Please design the sleeve that encloses a camera and its light on a robot's wrist. z runs toward the tool, x out from the tool axis.

The rear housing ends at z = 49 with an outline from x = 52 to 100 and y = ±33, corners 12 mm (near the tool axis) and 22 mm. A rebate in it, 1.2 mm inset at the mouth and 1.3 mm at its floor at z = 46, holds a gasket 2 mm high, to be squeezed to 1.6 mm.

The front cover's face is at z = 117: x = 54 to 98, y = ±31, corners 10 and 20 mm, with a hollow of 16 mm radius round each of x = 47.5, y = ±37.5. Behind it lies a gasket 3.5 mm high and 0.9 mm wide, to be squeezed to 2.8 mm. Inside the gasket a lip of the cover reaches back to z = 113; its outer face lies 2.5 mm inside the cover's outline, and 2.6 mm at the lip's end. Inside, a light board at z = 106 follows the cover's shape, 3 mm smaller all round.

The cover's screws bypass the sleeve. IP54; hands touch it; 1,000 a year.

Since the screws bypass it, the sleeve can float between the two gaskets and needs no bosses. That makes it a plain tapered tube, injection moulded in PC-ABS and painted.

The outline shrinks by 2 mm a side from back to front. That matches both neighbours and gives about 1.7° of draft, inside as well. The wall is 2.4 mm. The two hollows begin at z = 54 and widen to the cover's 16 mm; where they meet the wall inside, the corners are rounded to 1.2 mm.

At the back a thinner tongue enters the rebate and ends at z = 47.6, which squeezes the gasket to 1.6 mm. At the front a ledge at z = 114.2 leaves the other gasket its 2.8 mm, with about 1.2 mm of wall round it.

The visible skin stops 0.3 mm short of both neighbours, so that only the gaskets touch.

CAD program (FreeCAD, mm):

```python
"""Pod shell. It floats between two gaskets, which the front cover's screws squeeze by 1.1 mm in all."""

import math

import FreeCAD as App
import Part
from FreeCAD import Vector

POD_IN = 52
POD_OUT = 100
POD_HALF = 33
POD_CORNERS = (12, 22)
POD_SEAM = 49
POD_FRONT = 117
POD_TAPER = 2
POD_WALL = 2.4
POD_GAP = 0.3
FLUTE_R, FLUTE_FROM, FLUTES = 14, 54, ((47.5, 37.5), (47.5, -37.5))
HEAD_GASKET = 2
FRONT_GASKET = 3.5
POD_GASKET_SET = 0.8
SHELF_TO = 46


def pod_section(z, wall=0):
    """The pod's outline: flat toward the wrist, well rounded away from it."""
    x0, x1, half = POD_IN + wall, POD_OUT - wall, POD_HALF - wall
    r0, r1 = POD_CORNERS[0] - wall, POD_CORNERS[1] - wall
    # each corner: centre, radius and the angle its arc starts at
    corners = (
        (x0 + r0, -half + r0, r0, 180),
        (x1 - r1, -half + r1, r1, 270),
        (x1 - r1, half - r1, r1, 0),
        (x0 + r0, half - r0, r0, 90),
    )
    arcs = []
    for x, y, r, start in corners:
        angles = [math.radians(start + a) for a in (0, 45, 90)]
        arcs.append([Vector(x + r * math.cos(a), y + r * math.sin(a), z) for a in angles])
    edges = []
    for i, arc in enumerate(arcs):
        edges.append(Part.Arc(*arc).toShape())
        edges.append(Part.LineSegment(arc[2], arcs[(i + 1) % 4][0]).toShape())
    return Part.Wire(edges)


def pod_taper(z0, wall0, z1, wall1):
    return Part.makeLoft([pod_section(z0, wall0), pod_section(z1, wall1)], True, True)


def pod_flutes(body, z0, wall0, z1, wall1):
    """The hollows down the two corners that face the tool."""
    for x, y in FLUTES:
        body = body.cut(Part.makeCone(FLUTE_R + wall0, FLUTE_R + wall1, z1 - z0, Vector(x, y, z0)))
    return body.removeSplitter()


def pod_slice(z0, wall0, z1, wall1):
    body = pod_taper(z0, wall0, z1, wall1)
    if z0 > FLUTE_FROM:
        body = pod_flutes(body, z0, wall0, z1, wall1)
    return body


TONGUE_END, FRONT_LEDGE = SHELF_TO + POD_GASKET_SET * HEAD_GASKET, POD_FRONT - POD_GASKET_SET * FRONT_GASKET
FRONT_REBATE = (FRONT_LEDGE, POD_TAPER + POD_WALL / 2, POD_FRONT, POD_TAPER + POD_WALL / 2 - 0.1)


def pod_shell_room():
    flute_end = FLUTE_FROM - POD_WALL
    room = pod_taper(TONGUE_END, POD_WALL, POD_FRONT, POD_WALL + POD_TAPER)
    room = pod_flutes(room, flute_end, POD_WALL, POD_FRONT, POD_WALL + POD_TAPER)
    # where the flutes meet the wall
    edges = [
        e
        for e in room.Edges
        if min(v.Z for v in e.Vertexes) > flute_end - 0.01
        and e.CenterOfMass.z < FRONT_LEDGE
        and not (isinstance(e.Curve, Part.Circle) and e.Curve.Radius > FLUTE_R)
    ]
    return room.makeFillet(POD_WALL / 2, edges)


def pod_shell_skin():
    skin = pod_taper(POD_SEAM + POD_GAP, 0, POD_FRONT - POD_GAP, POD_TAPER)
    skin = pod_flutes(skin, FLUTE_FROM, 0, POD_FRONT, POD_TAPER)
    tongue = pod_taper(TONGUE_END, POD_WALL / 2 + 0.2, POD_SEAM + POD_GAP, POD_WALL / 2 + 0.1)
    return skin.fuse(tongue).removeSplitter()


piece = pod_shell_skin()
piece = piece.cut(pod_shell_room())
piece = piece.cut(pod_slice(*FRONT_REBATE))

result = piece.removeSplitter()
Part.show(result)
```
